- Carries a small video camera on the end of a flexible stalk on a rover's arm.
- Datum: the stalk's axis and the face where the stalk ends; z points on, away from the stalk.
- Stalk: 18 mm across, ending in an M8 thread 16 mm long.
- Camera: 25 g, 40 x 32 x 22 mm. Its mounting face has two M3 threads, 6 mm deep and 20 mm apart, 12 mm from the rear end. It is to lie beside the stalk, looking away from it, without touching it.
- The stalk is bent by hand with the camera on it, so the thread must stand repeated twisting.
- Mass counts, as it hangs at the end of the arm.
- Outdoors, with knocks. A single piece is needed each year.

The camera weighs only 25 g, so the shape follows the two joints and not the load. One piece a year, light and tough against knocks, points to PA12 printed in powder.

A block 18 mm high takes the stalk's 16 mm thread. A thread in nylon would wear under repeated twisting, so the block has a 9.7 mm hole for a heat-set brass M8 insert, and runs through so that the stalk's end stays free. The usual M8 insert wants about that size; a hole of 9 mm, 1 mm over the thread, would be about 0.7 mm too small for it. Makers differ a little, so the insert is to be one whose maker asks for 9.7 mm.

A flange 4 mm thick reaches out to one side at the level of the stalk's end. The camera hangs under it on two M3 screws, 26 mm from the stalk's axis. Its rear end is then 14 mm from the axis, 5 mm clear of the stalk. With M3 x 8 screws, 4 mm reach into the camera's 6 mm threads.

The bracket is 32 mm wide, like the camera, and its rear corners are rounded by 3 mm.

CAD program (CadQuery, mm):

```python
"""Camera bracket. The stalk screws in from -z; the camera lies beside it, under the flange."""

import cadquery as cq

CLEAR = {3: 3.4, 4: 4.5, 5: 5.5, 6: 6.6, 8: 9}
INSERT_HOLE = {8: 9.7}  # for heat-set brass inserts
CAMERA_BOLT = 10
BRACKET_REACH = 26
CAMERA_W = 32


def block(x, y, z):
    """A box between limits."""
    return (
        cq.Workplane("XY")
        .box(x[1] - x[0], y[1] - y[0], z[1] - z[0], centered=False)
        .translate((x[0], y[0], z[0]))
    )


bracket = (
    block((-16, 15), (-CAMERA_W / 2, CAMERA_W / 2), (0, 18))
    .union(block((15, BRACKET_REACH + 6), (-CAMERA_W / 2, CAMERA_W / 2), (0, 4)))
    .edges("|Z").edges("<X").fillet(3)
    .faces(">Z").workplane(origin=(0, 0, 18))
    .hole(INSERT_HOLE[8])
    .pushPoints([(BRACKET_REACH, -CAMERA_BOLT), (BRACKET_REACH, CAMERA_BOLT)])
    .hole(CLEAR[3])
)

result = bracket
```
